Solvent spilt on a deck must not run into the bath below through its openings. The deck is a pan of 1 mm stainless sheet with about 90,000 mm² of free floor. The opening in question is 136 x 146 mm with corners of radius 4, and instruments are lifted through it, so it can't get smaller. Round fittings 24 mm in diameter stand beside it, their edges 7.5 mm from the opening. A loose lid will cover the opening, and its rim also has to pass between your part and those fittings. The edge must hold back 200 ml. The liquids are formic acid and m-cresol. Make 60 a year.

To hold 200 ml on 90,000 mm², the edge must be at least 2.2 mm high. I choose 3 mm, which holds 270 ml.

Flanging the deck's own sheet upward would need a forming tool. A flat frame laser-cut from 3 mm stainless 304 needs none, and it welds to the deck without mixing metals. The seam has to run all round, since any gap would leak under the frame.

The opening stays 136 x 146 with radius 4. The frame is 3 mm wide, so it measures 142 x 152 outside with corners of radius 7. That leaves 4.5 mm to the nearest fitting for the lid's rim and its play. The even width lets the lid's rim follow it at one distance, corners included.

The model, in FreeCAD:

```python
"""Wide coaming."""

import FreeCAD as App
import Part
from FreeCAD import Vector

WIDE_HATCH = (136, 146)
COAMING = 3


def slab(depth, across, high, radius):
    """A rectangle between two pairs of limits, extruded."""
    box = Part.makeBox(
        across[1] - across[0], high[1] - high[0], depth, Vector(across[0], high[0], 0)
    )
    upright = [e for e in box.Edges if e.BoundBox.ZLength > depth / 2]
    return box.makeFillet(radius, upright)


def about(middle, size):
    return middle - size / 2, middle + size / 2


def hatch_shape(depth, size, beyond=0):
    """A hatch's opening, or what lies round it at a distance."""
    return slab(depth, about(0, size[0] + 2 * beyond), about(0, size[1] + 2 * beyond), 4 + beyond)


size = WIDE_HATCH

result = hatch_shape(COAMING, size, COAMING).cut(hatch_shape(COAMING, size))
Part.show(result)
```
